In an underwater vehicle's battery, five 18650 cells lie side by side with their ends against this part, which joins their poles in parallel and hands up to 16 A to a soldered 2.5 mm lead. From the hull's axis, the poles lie 9.75 mm to one side at 4, 23.5 and 43 mm down, and 26.6 mm to that side at 13.75 and 33.25 mm down; a second group, 7.2 V apart, mirrors them across the middle. At a plus end, the rim round the pole belongs to the cell's can, which is its minus pole, and a self-adhesive insulating ring covers it. An insulating sheet covers the face out to 38 mm, the lead comes in 24 mm down, the hull's bore has a 56 mm radius, the cells must not be heated by soldering, and 360 are needed a year.

Soldering on a cell would overheat it, so the plate is spot welded to the poles, and the lead is soldered well away from them. That asks for thin strip that welds easily: 0.3 mm nickel-plated steel, laser cut, with no die to pay for.

One flat outline covers all five poles, so each cell feeds the sheet directly and none depends on a narrow link. At plus ends it also lies over the cans' rims and would short the cells there, so every ring must be in place before the plate is welded on. Its inner edge stays 3 mm from the middle, which leaves 6 mm to the mirrored plate at another voltage.

A tab 7 mm wide runs out at 24 mm down to 43.5 mm from the middle. It stands 5.5 mm past the insulating sheet for the solder joint, and its corner stays 4.5 mm clear of the bore. The tab is the narrowest way for the current: 2.1 mm² over 11.5 mm is about 0.8 milliohm, or 0.2 W at 16 A. Corners are rounded to 1.5 mm, so they do not cut the sheet.

CAD program (CadQuery, mm):

```python
"""Terminal plate. Joins five cells in parallel and ends in a solder tab.
Drawn flat: the origin is on the hull's axis, x runs to the side (TAB_Y) and y up (TAB_Z)."""

import cadquery as cq

BUS_T = 0.3
BUS_GAP = 3
TAB_Y = 41
TAB_Z = -24
BUS_TOP, BUS_SIDE, BUS_FOOT = 2, 32, -48


def bus_edge(tab=None):
    """One side of a plate from the top down, with a solder tab at that height."""
    ear = [(BUS_SIDE, tab + 3.5), (TAB_Y + 2.5, tab + 3.5), (TAB_Y + 2.5, tab - 3.5), (BUS_SIDE, tab - 3.5)] if tab else []
    return [(16, BUS_TOP), (BUS_SIDE, -6), *ear, (BUS_SIDE, -39), (16, BUS_FOOT)]


points = [(BUS_GAP, BUS_TOP), *bus_edge(TAB_Z), (BUS_GAP, BUS_FOOT)]

result = (
    cq.Workplane("XY")
    .polyline(points)
    .close()
    .extrude(BUS_T)
    .edges("|Z")
    .fillet(1.5)
)
```
